Design the cover for the back of a robot arm's joint, which visitors may touch and which has to keep splashes off a circuit board. Heights count along the joint's axis from where the side branch's axis crosses it: the housing's rim, 120 mm across, crosses the axis at 48.5 mm and slants 13 degrees, rising toward the branch, with three M3 threads in its plane on a 51 mm radius at 60, 180 and 300 degrees from the branch; a 2 mm foam seal on it wants squeezing to 1.4 mm, and a cable inside arches up to 70 mm within 39 mm of the axis. It sees only knocks and hands, and three are needed a year.

A slanted edge, a domed top and inside bosses would need an expensive mould, and for three caps nothing repays it. I print them in PA12 powder and paint them.

The cable sets the height: the outside ends at 76 mm, and with a 3.5 mm wall the roof clears the arch by about 2 mm. The crown is rounded because people touch it, and the side tapers slightly.

Foam alone would let the screws pull the cap down unevenly. So a 6 mm foot round each screw stands 1.4 mm below the edge and stops on the housing, which fixes the squeeze. Each M3 head sits in a 6.8 mm well on 5 mm of solid material, and the boss round the well is 11 mm across, which leaves a 2.1 mm wall. The wells and bosses lean with the rim, so the heads bear squarely. Opposite the branch that tips the well outward: closed all round, its outer wall would be down to 0.9 mm at a height of 61 mm and run out to a sharp edge at about 64 mm, which a knock can chip and a hand can find. So a slot 6.8 mm wide opens that well outward above 58 mm, which leaves 1.6 mm of wall below it. I round the slot's edges by 0.5 mm with abrasive paper before the cap is painted. A 3 mm high bead round the lower edge overhangs the seal.

The part in CadQuery (millimetres):

```python
"""Large cap."""

import math
import cadquery as cq

CLEAR = {2: 2.4, 3: 3.4, 4: 4.5, 5: 5.5, 6: 6.6, 8: 9, 10: 11}  # ISO 273, medium
GASKET_GAP = 1.4
CAP_FOOT = 6
CAP_WALL, CAP_SEAT = 2.5, 5
CAP_LIP = 22.3  # above the rim, along the screw: so far the large cap's well opposite the branch stays closed
CAP_ANGLES = (60, 180, 300)
R, TOP, CROWN = 60, 76, 14
RIM, RIM_TILT = 48.5, 13
BOSS_AT = 51


def polar(radius, angle):
    return radius * math.cos(math.radians(angle)), radius * math.sin(math.radians(angle))


def rim_place(z=0):
    """The sloping rim that the cap sits on."""
    c, s = polar(1, RIM_TILT)
    return cq.Workplane(cq.Plane((-z * s, 0, RIM + z * c), (c, 0, s), (-s, 0, c)))


cap_screws = [polar(BOSS_AT, a) for a in CAP_ANGLES]


def cap_body(wall):
    r, top, crown = R - wall, TOP - wall, CROWN - wall
    return (
        cq.Workplane("XZ")
        .moveTo(0, top)
        .lineTo(0, 0)
        .lineTo(r + 0.8, 0)
        .lineTo(r - 0.4, top - crown - 1)
        .radiusArc((r - crown, top - 1), -crown)
        .radiusArc((0, top), -(r - crown) ** 2 / 2)
        .close()
        .revolve(360, (0, 0), (0, 1))
    )


skin = (
    cap_body(0)
    .intersect(rim_place(GASKET_GAP).circle(2 * R).extrude(TOP))
    .union(rim_place(GASKET_GAP).circle(R + 2.4).extrude(3))  # bead round the rim
)

room = cap_body(CAP_WALL + 1).cut(rim_place().pushPoints(cap_screws).circle(5.5).extrude(TOP))

wells = rim_place(GASKET_GAP + CAP_SEAT).pushPoints(cap_screws).circle(3.4).extrude(TOP)

# opens the well opposite the branch outward; edges rounded 0.5 by hand before painting
x, y = cap_screws[1]
opening = rim_place(CAP_LIP).center(x - TOP, y).box(TOP, 6.8, TOP, centered=(False, True, False))

feet = rim_place().pushPoints(cap_screws).circle(CAP_FOOT / 2).extrude(GASKET_GAP + 1)
holes = rim_place().pushPoints(cap_screws).circle(CLEAR[3] / 2).extrude(GASKET_GAP + CAP_SEAT)

result = skin.cut(room).cut(wells).cut(opening).union(feet).cut(holes)
```
